The rear hood of an instrument is a thin ABS shell whose sides hang just outside the metal platform. Each side needs a foot to stand on and something to hold it down. Sideways positions are from the machine's middle; lengths are from the rear face of a fixed barrier.

- Platform: begins at 8 mm and reaches 289 mm out. Parts standing on it reach out to 281.5 mm.
- Hood side: its lower edge is 1 mm above the platform. Its inner face runs straight from 314.8 mm out, at 8 mm, to 299.8 mm out, at 206 mm. The rear wall's inner face is at 213 mm, with a 4 mm corner radius.
- Barrier: 5 mm thick, with a notch from 284.5 to 301.5 mm out that is open below; its top is 4.5 mm above the platform.
- The hood slides on from behind, and no screw is wanted at the sides.
- Load: 30 N on one side of the hood.
- Left and right are mirror images. 400 a year.

The hood's side misses the platform by 11 mm at the rear and 26 mm in front, so the foot must bridge that. I use a flat strip, milled from 4 mm flame-retardant ABS sheet and glued along the hood's inner face. It must not be laser-cut: this ABS then gives off hydrogen cyanide and, with most flame retardants, hydrogen bromide. The cutter leaves its radius in the inner corner beside the tongue, where nothing touches. Being flat, it can be turned over, and one part serves both sides.

Its outer edge follows the hood, and its inner edge is straight, 285 mm from the middle. It laps the platform by 4 mm and stays clear of the parts there. It is 30 mm wide in front and 15 mm at the rear.

If 30 N came down on only 40 mm of its front end, the stress would be 30 × 26 × 6 / (40 × 4²) = 7 MPa, which ABS bears. The glue is the weak spot: the hood ends 1 mm above the platform, so the joint is only 3 mm high and would take 30 × 26 × 6 / (40 × 3²) = 13 MPa, too much to trust to a glued edge. A fillet of glue must therefore run along the corner above the strip, 5 mm up the hood's face. It makes the joint 8 mm high, and the stress 30 × 26 × 6 / (40 × 8²) = 1.8 MPa.

A tongue 16 mm wide runs on through the barrier's notch and ends 6 mm beyond it. It has 0.5 mm of play above and at each side. It keeps the hood's side from lifting or spreading without a screw. The tip's corners are rounded with 5 mm, so that it finds the notch as the hood is pushed on.

The model, in CadQuery:

```python
"""Hood sill."""

import math
import cadquery as cq

CABINET_X = 318
COVER_WALL = 3
HOOD_X = 302
HOOD_REAR = 368
HOOD_FRONT = (CABINET_X + 1.5, 138)
SILL_X, SILL_Y, SILL_T, SILL_TONGUE = 285, (160, 358), 4, (16, 141)  # the tongue's width and tip


def wall_x(y):
    """The inner face of the hood's slanting side at y."""
    slope = (HOOD_X - HOOD_FRONT[0]) / (HOOD_REAR - HOOD_FRONT[1])
    return HOOD_FRONT[0] + slope * (y - HOOD_FRONT[1]) - COVER_WALL * math.hypot(1, slope)


def make_hood_sill():
    """The hood's side stands on the platform by it, and its tongue slides into the barrier's notch, which holds the side down and in.

    x is from the machine's middle; y = 152 is the barrier's rear face, and y grows to the rear; z = 0 is the middle of the strip's thickness.
    """
    width, tip = SILL_TONGUE
    front, rear = SILL_Y
    return (
        cq.Workplane("XY")
        .workplane(offset=-SILL_T / 2)
        .polyline([
            (SILL_X, tip),
            (SILL_X + width, tip),
            (SILL_X + width, front),
            (wall_x(front), front),
            (wall_x(rear), rear),
            (SILL_X, rear),
        ])
        .close()
        .extrude(SILL_T)
        .edges("|Z")
        .edges("<Y")
        .fillet(5)
    )


result = make_hood_sill()
```
